The motor of this fan has its magnet outside the stator, and the magnet needs a shell behind it to carry its flux. Depths are from the outside of the closed end.

The ring magnet is 29.95 mm across, 14 mm long, glued in at depths 7 to 21. It has eight poles, and about 0.3 T on average enters the shell from each. The plastic hub moulded over the shell is 35 mm outside and must keep at least 1 mm of wall. Its keys pass through the closed end: five, 2.5 mm thick, on a 20 mm circle. Between them the hub has five 3.6 mm air holes that need to continue through.

A brass bush with a 5.5 mm neck is riveted in the centre. A circuit board lies at depth 25. Speed 12,000 rpm, torque 9 mN·m, some damp in the air, 200,000 a year.

The magnet's flux decides the wall. Half a pole is about 5.9 mm long round the outside of the ring, so 0.3 T × 5.9 mm through 1 mm of steel gives 1.8 T. That is near saturation, so thinner sheet would leak.

I draw the cup from 1 mm DC01, a soft steel that draws well and carries flux, and zinc plate it against damp. It is 30 mm inside, a glue fit on the magnet, and 32 mm outside, which leaves the hub its wall.

It is 22 mm deep, 1 mm past the magnet and 3 mm short of the board. The inside corner has a 2 mm radius for drawing.

The closed end is pierced with a 5.5 mm hole for the bush, five of 2.5 mm for the keys and five of 3 mm for air. The air holes are smaller than the hub's, so the plastic can be shut off on flat steel round them.

The model, in CadQuery:

```python
"""Rotor cup."""

import cadquery as cq

COOL_D = 3
NECK_D = 5.5
CUP_ID, CUP_T, CUP_H, CUP_R, KEYS, KEY_D, KEY_CIRCLE = 30, 1, 22, 2, 5, 2.5, 20

cup = (
    cq.Workplane("XY")
    .circle(CUP_ID / 2 + CUP_T)
    .extrude(CUP_H)
    .faces("<Z")
    .edges()
    .fillet(CUP_R + CUP_T)
    .faces(">Z")
    .shell(-CUP_T)
)

holes = (
    cq.Workplane("XY")
    .circle(NECK_D / 2)
    .extrude(CUP_H)
    .polarArray(KEY_CIRCLE / 2, 0, 360, KEYS)
    .circle(KEY_D / 2)
    .extrude(CUP_H)
    .polarArray(KEY_CIRCLE / 2, 180 / KEYS, 360, KEYS)
    .circle(COOL_D / 2)
    .extrude(CUP_H)
)

result = cup.cut(holes)
```
